Grit larger than 2.4 mm would jam a fire monitor's nozzle, so the tank's outlet needs a strainer that one person can lift out for cleaning. From the floor at the front face of a fixed wall, that wall is 176.4 mm wide and has a ledge 165 mm up, reaching 30 mm back, with two M6 weld studs 17 mm back and 52 mm to each side, whose flanges are 7.5 mm across and 0.8 mm high. The outlet's mouth plate is 120 mm across, centred 106 mm back and 25 mm up. The pump draws 10 L/s through a 72 mm bore. The only way out of the tank is a round opening of 260 mm above. Fresh water, 40 a year.

The hood is a box of 1.5 mm 304, laser cut and folded, open below and at the front. Inside it is 170 mm long, 180 wide and 165 high. That clears the mouth plate by 4 mm at the back, and the plan's diagonal of about 251 mm still passes the 260 mm opening.

Slots 2 × 45 mm keep out the harmful grit. There are 240 of them in two rows round three sides, with 2 mm bars between. Their 21,600 mm² is five times the outlet's bore, so water enters at under 0.5 m/s and partial clogging does little harm.

The roof has two 8 mm holes, which drop over the studs' 7.5 mm flanges with 0.25 mm of play each way. The gap beside the wall is 1.8 mm when the hood is centred, and 2.05 mm at most when it isn't. Holes of 9 mm would drop over the flanges more easily, but leave 0.75 mm of play each way and a gap of up to 2.55 mm at one side, which lets harmful grit past, and nobody can centre the hood that well through the opening. The hood itself can't be made 2 mm narrower instead: its roof is flat for 177 mm between the bends, and the ledge takes 176.4 mm of that. A tab, 60 mm wide and 30 high, is folded up at the front as a grip. The corner seams stay open by 0.3 mm, as the hood only strains.

The part in CadQuery (millimetres):

```python
"""Strainer hood. Stands over the outlet's elbow, under two wing nuts. It only strains, and needn't be airtight. The origin is on the floor, at its open front."""

import cadquery as cq

SIDES = (-1, 1)
HOOD_HOLE = 8  # passes the studs' flanges of 7.5, and keeps the gap beside the wall narrower than the nozzle's
HOOD = (170, 180, 165)
HOOD_T = 1.5
HOOD_GRIP = (60, 30)
HOOD_SLOT, HOOD_SLOT_PITCH, HOOD_SLOT_ZS = (2, 45), 4, (27, 76)  # narrower than the nozzle's gap, and together five times the outlet's bore
HOOD_STUDS = [(17, side * 52) for side in SIDES]

HOOD_SEAM = 0.3

(length, width, height), (grip, rise) = HOOD, HOOD_GRIP
inner = HOOD_T  # radii of the folds
outer = inner + HOOD_T
fold = height - inner  # where the walls' flats end

# roof, folded down into both cheeks
hood = (
    cq.Workplane("YZ", origin=(outer, 0, 0))
    .moveTo(-width / 2, 0)
    .lineTo(-width / 2, fold)
    .tangentArcPoint((inner, inner))
    .lineTo(width / 2 - inner, height)
    .tangentArcPoint((inner, -inner))
    .lineTo(width / 2, 0)
    .lineTo(width / 2 + HOOD_T, 0)
    .lineTo(width / 2 + HOOD_T, fold)
    .tangentArcPoint((-outer, outer))
    .lineTo(inner - width / 2, height + HOOD_T)
    .tangentArcPoint((-outer, -outer))
    .lineTo(-width / 2 - HOOD_T, 0)
    .close()
    .extrude(length - inner - outer)
)

# the cheeks' flats reach past the folds, to the open front and the back seams
for side in SIDES:
    cheek = cq.Workplane("XY").box(length - HOOD_SEAM, HOOD_T, fold, centered=(False, True, False))
    hood = hood.union(cheek.translate((0, side * (width + HOOD_T) / 2, 0)))

# back, folded down from the roof
back = (
    cq.Workplane("XZ")
    .moveTo(length, 0)
    .lineTo(length, fold)
    .tangentArcPoint((-inner, inner))
    .lineTo(outer, height)
    .lineTo(outer, height + HOOD_T)
    .lineTo(length - inner, height + HOOD_T)
    .tangentArcPoint((outer, -outer))
    .lineTo(length + HOOD_T, 0)
    .close()
    .extrude(width / 2 - inner, both=True)
)
back_flat = (
    cq.Workplane("XY", origin=(length, 0, 0))
    .box(HOOD_T, width - 2 * HOOD_SEAM, fold, centered=(False, True, False))
)

# tab, folded up from the roof's front
tab = (
    cq.Workplane("XZ")
    .moveTo(0, height + rise)
    .lineTo(0, height + outer)
    .tangentArcPoint((outer, -outer))
    .lineTo(2 * outer, height)
    .lineTo(2 * outer, height + HOOD_T)
    .lineTo(outer, height + HOOD_T)
    .tangentArcPoint((-inner, inner))
    .lineTo(HOOD_T, height + rise)
    .close()
    .extrude(grip / 2, both=True)
)
hood = hood.union(back).union(back_flat).union(tab)

# slots through both cheeks, and through the back
slot_middle = sum(HOOD_SLOT_ZS) / 2
slot_rise = HOOD_SLOT_ZS[1] - HOOD_SLOT_ZS[0]
cheek_slots = (
    cq.Workplane("XZ")
    .center(length / 2, slot_middle)
    .rarray(HOOD_SLOT_PITCH, slot_rise, length // HOOD_SLOT_PITCH - 3, 2)
    .rect(*HOOD_SLOT)
    .extrude(width, both=True)
)
back_slots = (
    cq.Workplane("YZ", origin=(length - HOOD_T, 0, 0))
    .center(0, slot_middle)
    .rarray(HOOD_SLOT_PITCH, slot_rise, width // HOOD_SLOT_PITCH - 3, 2)
    .rect(*HOOD_SLOT)
    .extrude(3 * HOOD_T)
)
studs = cq.Workplane("XY").pushPoints(HOOD_STUDS).circle(HOOD_HOLE / 2).extrude(height + rise)

result = hood.cut(cheek_slots).cut(back_slots).cut(studs)
```
